A light hood covers a satellite's star sensor until orbit, and is then thrown off. Beside the opening it needs two fixed catches.

- Each catch stands on a 1.52 mm wall panel with a 5.5 mm hole, reachable from behind.
- The hood's peg enters from outside, square to the panel: 8 mm hole, 8 mm deep, mouth 30 mm above the panel.
- Allow 50 N sideways at the mouth (0.25 kg of hood at 20 g).
- The peg must come out without any moving piece here.
- Yearly need: 2.

Two plain blocks don't justify milling. I saw them from 22 mm square 6061-T6 bar, 30 mm long, drill both ends in a jig and anodise them.

The outer end has the 8 mm hole, 8 deep, which leaves 7 mm of wall around the peg. The foot has a blind M5 thread, 11 deep, for one screw from behind the panel. With its drill point allowance it ends 8.6 mm short of the peg's hole, so the two never meet.

Sideways, 50 N × 30 mm = 1.5 N m tries to tip the block. Its foot reaches 11 mm from the screw, so the screw sees about 136 N, little for an M5.

The part in FreeCAD (millimetres):

```python
"""Hood catch."""

import FreeCAD as App
import Part
from FreeCAD import Vector

UNC_2 = 2.18  # the thread #2-56
PITCH = {UNC_2: 0.454, 3: 0.5, 4: 0.7, 5: 0.8, 6: 1, 8: 1, 10: 1, 12: 1}  # M8 to M12 are the fine threads of fittings and connectors
CORE_DRILL = {d: round(20 * (d - pitch)) / 20 for d, pitch in PITCH.items()}
CATCH_SIDE = 22
CATCH_H = 30


def holes(shape, places, d, depth):
    for point, direction in places:
        shape = shape.cut(Part.makeCylinder(d / 2, depth, point, direction))
    return shape


def tapped(shape, places, d, depth):
    """Blind threads, drilled three pitches deeper."""
    shape = holes(shape, places, d, depth)
    return holes(shape, places, CORE_DRILL[d], depth + 3 * PITCH[d])


catch = Part.makeBox(CATCH_SIDE, CATCH_SIDE, CATCH_H, Vector(-CATCH_SIDE / 2, -CATCH_SIDE / 2, 0))
catch = tapped(catch, [(Vector(0, 0, 0), Vector(0, 0, 1))], 5, 11)
catch = holes(catch, [(Vector(0, 0, CATCH_H), Vector(0, 0, -1))], 8, 8)

result = catch
Part.show(result)
```
